This part is the cylinder half of an air brake that parks a swinging arm. Origin: the pad's centre in the disc's middle plane; x points away from the swivel, z toward the fixed pad.

- Piston: 62.9 mm diameter with an O-ring; its foot rests at z = −40. Air up to 0.7 MPa must enter beneath it.
- A guide plate lies on the body at z = −12, held by M4 screws at (−30, ±31).
- Two M6 screws at (32, ±22) hold the opposite jaw through that plate, each pulled with up to 4 kN.
- The hanger bears on the face at x = 45, with two M8 screws at y = ±27, z = −46. A G1/8 fitting enters at y = 0, z = −38.5.
- A fixed lug sweeps past at z = −57, wherever x is below −12.
- Paper dust; 120 a year.

Every interface needs a true face or a thread, so the body is milled from a block of 6061-T6 in three set-ups and anodised. It measures 82 × 76 × 41 mm.

The 63 mm bore is 28 mm deep, with a 1 mm lead-in for the O-ring. Below it lies a 13 mm floor, which houses the two M8 hanger threads, 20 mm deep. The floor ends at z = −53, 4 mm short of the sweeping lug.

The block is offset: 5.5 mm of wall on the swivel's side, 13.5 mm on the outside. The thicker side takes the G1/8 port, and a 3 mm drilling leads from it to the bottom of the bore, under the piston.

The M6 threads are 14 mm deep. At 4 kN, shear round the thread is about 20 MPa, low for this alloy. Two shallow flutes run down the outer face.

The model, in CadQuery:

```python
"""Main caliper body."""

import cadquery as cq

LEAD = 1
PITCH = {3: 0.5, 4: 0.7, 5: 0.8, 6: 1, 8: 1.25, 10: 1.5, 12: 1.75, 16: 2}  # ISO 261 coarse
G18 = (9.73, 0.907)
POINT = 0.3  # height of a 118 degree drill point, in diameters
MAIN_CAL = dict(piston=63, inner=37, outer=45, w=76, jaw=(32, 44), front=(-30, 62), mount=54)
CAL_TOP, CAL_BOTTOM, CAL_MOUNT_Z, CAL_PORT_Z = -12, -53, -46, -38.5
CAL_FLUTE = (6, 3, 26)  # radius, depth, spacing
CAL_FLOOR = -40


def pair(x, apart):
    return [(x, side * apart / 2) for side in (-1, 1)]


def drilled(d, deep):
    """A blind hole with its drill point, into -z."""
    return (
        cq.Workplane("XZ")
        .polyline([(0, 0), (d / 2, 0), (d / 2, -deep), (0, -deep - POINT * d)])
        .close()
        .revolve(360, (0, 0), (0, 1))
    )


def core(d, pitch=None):
    """The tap drill."""
    return round(d - (pitch or PITCH[d]) + 1e-6, 1)


def tapped(d, deep, pitch=None):
    """A blind thread, drilled three pitches deeper."""
    drill = drilled(core(d, pitch), deep + 3 * (pitch or PITCH[d]))
    return cq.Workplane("XY").circle(d / 2).extrude(-deep).union(drill)


def sink(body, points, tool):
    """Cut the tool at each point of the body's workplane."""
    return body.pushPoints(points).cutEach(lambda loc: tool.val().moved(loc), True)


def mounts(cal):
    return [side * cal["mount"] / 2 for side in (-1, 1)]


cal = MAIN_CAL
r, deep, apart = CAL_FLUTE

body = (
    cq.Workplane("XY", origin=(0, 0, CAL_BOTTOM))
    .moveTo((cal["outer"] - cal["inner"]) / 2, 0)
    .rect(cal["inner"] + cal["outer"], cal["w"])
    .extrude(CAL_TOP - CAL_BOTTOM)
    .edges("|Z")
    .fillet(1)
    .pushPoints(pair(cal["outer"] + r - deep, apart))
    .circle(r)
    .cutBlind(CAL_TOP - CAL_BOTTOM)
)

body = (
    body.copyWorkplane(cq.Workplane("XY", origin=(0, 0, CAL_TOP)))
    .hole(cal["piston"], CAL_TOP - CAL_FLOOR)
    .faces(">Z")
    .edges(cq.selectors.RadiusNthSelector(-1))
    .chamfer(LEAD)
)
body = sink(body, pair(*cal["jaw"]), tapped(6, 14))
body = sink(body, pair(*cal["front"]), tapped(4, 10))

body = body.copyWorkplane(cq.Workplane("YZ", origin=(cal["outer"], 0, 0)))
body = sink(body, [(y, CAL_MOUNT_Z) for y in mounts(cal)], tapped(8, 20))
body = sink(body, [(0, CAL_PORT_Z)], tapped(G18[0], 8, G18[1]))
body = sink(body, [(0, CAL_PORT_Z)], drilled(3, cal["outer"] - cal["piston"] / 2 + 1))

result = body
```
